Something must keep two rows of 2.5 mm balls from rolling out of the end of a gripper's slide, which is 12 mm wide; 6,000 are needed a year. Seen from midway between two M2 threads that lie 3 mm to each side in the slide's end face, the rows are 6.35 mm to each side and 2.4 mm higher, in rail races that leave 1.25 mm free round each row's axis, and the slide's end face reaches from 3.3 mm below to 4.5 mm above. It moves with the slide and feels only the light push of the balls; at the inner end, part and 1.3 mm screw heads together have 2.2 mm before the middle of the gripper, in dry air.

The load is slight, the room is thin and 6,000 a year pays for a die. So this is a flat stamping in stainless 304, 0.5 mm thick, pierced and blanked in one stroke and then tumbled. With the screw heads it takes 1.8 of the 2.2 mm.

An ear on each side stands in front of the ball row. It is rounded to 0.8 mm about the row's axis, which leaves at least 0.45 mm to the race, while a ball of 1.25 mm radius meets it squarely.

Between the ears the plate is as wide as the slide, and it stays inside the slide's end face above and below. Two holes of 2.3 mm for the M2 screws let the plate shift by 0.15 mm. They also let it turn by 0.15 / 3 = 0.05 rad, and an ear, 6.8 mm from the middle, then moves 0.34 mm, still less than the 0.45 mm that it has to spare. An ear of 1 mm would have only 0.25 mm, and could rub on the race. The plate is symmetrical from left to right, so either face can go against the slide.

The part in FreeCAD (millimetres):

```python
"""End plate."""

import FreeCAD as App
import Part
from FreeCAD import Vector

CLEAR = {2: 2.3, 2.5: 2.9, 3: 3.4}
EDGE = 0.3  # broken edges
FINGER_W = 12
END_T, END_BOTTOM_Z, END_TOP_Z, END_R = 0.5, 25.6, 32.4, 1
END_SCREW_Y = 3
END_SCREW_Z = 28.3
EAR_R = 0.8  # clears the race, however the plate turns in the play of its holes
SLOT_W = 13.4
RACE_Z = 30.7
RACE_Y = (FINGER_W + SLOT_W) / 4


def upright_edges(shape, y):
    """Edges along z on the plate's sides, at this y."""
    return [
        e for e in shape.Edges
        if e.BoundBox.ZLength > END_T / 2
        and abs(abs(e.CenterOfMass.x) - FINGER_W / 2) < 0.01
        and abs(e.CenterOfMass.y - y) < 0.01
    ]


def end_plate():
    """Origin midway between its screws."""
    bottom = END_BOTTOM_Z - END_SCREW_Z
    top = END_TOP_Z - END_SCREW_Z
    body = Part.makeBox(FINGER_W, top - bottom, END_T, Vector(-FINGER_W / 2, bottom, 0))
    body = body.makeFillet(END_R, upright_edges(body, bottom))
    body = body.makeFillet(EDGE, upright_edges(body, top))

    y = RACE_Z - END_SCREW_Z
    low, high = y - EAR_R, y + EAR_R
    ears = Part.Wire([
        Part.LineSegment(Vector(-RACE_Y, low, 0), Vector(RACE_Y, low, 0)).toShape(),
        Part.Arc(Vector(RACE_Y, low, 0), Vector(RACE_Y + EAR_R, y, 0), Vector(RACE_Y, high, 0)).toShape(),
        Part.LineSegment(Vector(RACE_Y, high, 0), Vector(-RACE_Y, high, 0)).toShape(),
        Part.Arc(Vector(-RACE_Y, high, 0), Vector(-RACE_Y - EAR_R, y, 0), Vector(-RACE_Y, low, 0)).toShape(),
    ])
    body = body.fuse(Part.Face(ears).extrude(Vector(0, 0, END_T))).removeSplitter()
    return body.makeFillet(EDGE, upright_edges(body, low) + upright_edges(body, high))


plate = end_plate()
for x in (-END_SCREW_Y, END_SCREW_Y):
    plate = plate.cut(Part.makeCylinder(CLEAR[2] / 2, END_T, Vector(x, 0, 0)))

result = plate
Part.show(result)
```
